- 300 a year, for an ultra-high-vacuum ion pump of 32.5 kg.
- The part joins the pump body to its inlet flange, carries the gas between them and holds the high-voltage port. The pump may hang from the flange.
- Heights count from the top face of the body's top plate.
- Top plate: 304L, 4 mm thick, with a 106.2 mm hole.
- Inlet flange: 304L, underside at 31 mm. It has a socket 106.2 mm across and 10 mm deep, and a 100 mm bore beyond, which the neck must not narrow.
- High-voltage port: horizontal, axis at 15 mm. Its spigot is 16.4 mm across, and its shoulder rests 54 mm from the neck's axis.
- Washers behind the flange reach in to 57.1 mm from the axis and must turn freely.
- All joints are leak-tight, with no gas trapped on the vacuum side.
- 1 bar from outside; bakes at 300 °C.

A short length of 304L tube, 108 mm across with a 3 mm wall, does this job. It is turned at both ends and drilled for the port. Its radius of 54 mm meets the port's shoulder and leaves 3.1 mm to the washers. The 102 mm bore is wider than the flange's, so it does not restrict the gas.

Each end is turned down to a 106 mm spigot that centres itself in its neighbour. The lower one is 4 mm long and ends flush with the underside of the top plate, where the weld can reach it from inside. The upper one is 10.2 mm long for a 10 mm socket. The tube therefore seats on the socket's floor, and a 0.2 mm slit stays open to the air. With the weld inside, the clearance round the spigot traps no gas against the vacuum.

The spigots are the thinnest section, at 2 mm. One bar gives 0.1 × 53 / 2 = 2.7 MPa there, so pressure does not set the wall. The port hole is 16.5 mm, 0.1 mm over its spigot.

The part in FreeCAD (millimetres):

```python
"""Neck. Its lower end is at z = 0, 4 mm below the top face of the top plate.

HEIGHT (that top face), FLANGE_Z, NECK_Z and HV_Z count from the underside of the pump.
"""

import FreeCAD as App
import Part
from FreeCAD import Vector

HEIGHT = 255
PLAY = 0.2
PLATE_T = 4
FLANGE_Z = 286
NECK_D, NECK_T, NECK_SPIGOT, NECK_SOCKET = 108, 3, 106, 10
NECK_Z = HEIGHT - PLATE_T
NECK_L = FLANGE_Z + NECK_SOCKET - NECK_Z
HV_Z = FLANGE_Z - 16
PORT_SPIGOT = 16.5

spigot = Part.makeCylinder(NECK_SPIGOT / 2, NECK_L)
collar = Part.makeCylinder(NECK_D / 2, FLANGE_Z - HEIGHT - PLAY, Vector(0, 0, PLATE_T))
bore = Part.makeCylinder(NECK_D / 2 - NECK_T, NECK_L)
port = Part.makeCylinder(PORT_SPIGOT / 2, NECK_D, Vector(0, 0, HV_Z - NECK_Z), Vector(1, 0, 0))

result = spigot.fuse(collar).removeSplitter().cut(bore).cut(port)
Part.show(result)
```
